A small solenoid on a turning plate lifts a lock pin, and it needs a nut that also keeps side load off its 7 mm plunger. Measured down from the plate's underside, the 8 mm pin's top lies at 12 mm when locked and rises 6 mm, and a fixed socket that the turret swings across has its top at 23.5 mm; above the underside a recess 15 mm wide and 7 mm deep is open to the solenoid's M12 x 1 nose, which ends 0.5 mm short of the underside. A sheet flag 8 mm wide is clamped on the pin's top and has to leave sideways, toward the swing's axis, over the whole stroke; a careless push loads the pin with 267 N at 25.5 mm, square to the flag's direction, and 200 nuts are made a year.

The side load has to reach the plate without passing through the solenoid, so the nut is a sleeve turned from stainless 303. Its 14.97 mm outside fits the plate's recess over 7 mm, and it reaches down to 22.5 mm, 1 mm above the socket. A little of the load still reaches the plunger, which has 0.05 mm of play to each side in the solenoid where the pin has 0.1 mm in the sleeve. The solenoid holds the plunger over 27 mm, from 23 mm above the sleeve's lower end, so the plunger could lean until the pin had moved 0.05 + 0.1 x 23 / 27 = 0.14 mm at that end; the sleeve stops it at 0.1 mm. The push acts 3 mm below that end and the plunger's upper end, a 9 mm collar, bears 50 mm above it: 267 x 3 / 50 = 16 N. Even if only 1 mm of the collar's length bears it, that is 16 / (9 x 1) = 2 MPa, which does no harm.

The lowest 9.5 mm is bored to 8.2 mm and guides the pin. Above that the bore widens to 11 mm, so plunger and flag move free of the wall, and the top is threaded M12 x 1 for the solenoid's nose.

The flag leaves by a milled window 9 mm wide and 13 mm high, which gives it 0.5 mm on each side, but only 0.2 mm at the rounded lower corners when the pin is locked. The window faces the swing's axis and the load acts square to that, so the cut lies near the neutral axis and costs little strength. At the window's upper end the section modulus is about 179 mm³: 267 x 25.5 / 179 = 38 MPa.

A 2.5 mm hole in the rear takes a bar that holds the sleeve while the solenoid is screwed in.

The part in CadQuery (millimetres):

```python
"""Lock guide. The solenoid's nut. Its bore takes most of the pin's side load off the plunger, and the flag leaves by the window.

z = 0 is the guide's lower end, 22.5 mm below the plate's underside, and z points up; the window faces -y, toward the swing's axis.
The constants ending in _Z, and MOUNT_TOP, are heights in the machine, where the plate's underside is SWING_Z.
"""

import cadquery as cq

PLATE = 9.5
FINE_PITCH = 1
MOUNT_Z = 157.5
MOUNT_TOP = MOUNT_Z + PLATE
SWING_Z = 207.5
SOLENOID_NOSE_D = 12
SOCKET_H = 17
LOCK_PIN_D = 8
LOCK_PIN_Z, LOCK_FLAG_Z = MOUNT_TOP + SOCKET_H, 195.5
LOCK_TOMMY_D = 2.5
LOCK_TOMMY_Z = 205.5
LOCK_GUIDE_D, LOCK_GUIDE_Z = 15, LOCK_PIN_Z + 1
LOCK_GUIDE_SINK = 7
LOCK_GUIDE_BORE = LOCK_PIN_D + 0.2
LOCK_WINDOW_W = 9
LOCK_WINDOW_Z = LOCK_FLAG_Z - 1


outside, top, sill = LOCK_GUIDE_D - 0.03, SWING_Z + LOCK_GUIDE_SINK - LOCK_GUIDE_Z, LOCK_WINDOW_Z - LOCK_GUIDE_Z

lock_window = (
    cq.Workplane("XZ", origin=(0, 0, sill))
    .box(LOCK_WINDOW_W, SWING_Z - LOCK_WINDOW_Z, outside, centered=(True, False, False))
    .edges("|Y")
    .fillet(2)
)

# A bar through here holds the guide while the solenoid is tightened
tommy_hole = (
    cq.Workplane("XZ", origin=(0, 0, LOCK_TOMMY_Z - LOCK_GUIDE_Z))
    .circle(LOCK_TOMMY_D / 2)
    .extrude(-outside)
)

guide = (
    cq.Workplane("XY")
    .circle(outside / 2)
    .extrude(top)
    .edges("%CIRCLE")
    .chamfer(0.4)
    .faces(">Z")
    .workplane(origin=(0, 0, top))
    .cboreHole(LOCK_GUIDE_BORE, SOLENOID_NOSE_D - FINE_PITCH, top - sill)
    .faces(">Z")
    .workplane(origin=(0, 0, top))
    .hole(SOLENOID_NOSE_D, LOCK_GUIDE_SINK + 1.5)
    .cut(lock_window)
    .cut(tommy_hole)
)

result = guide
```
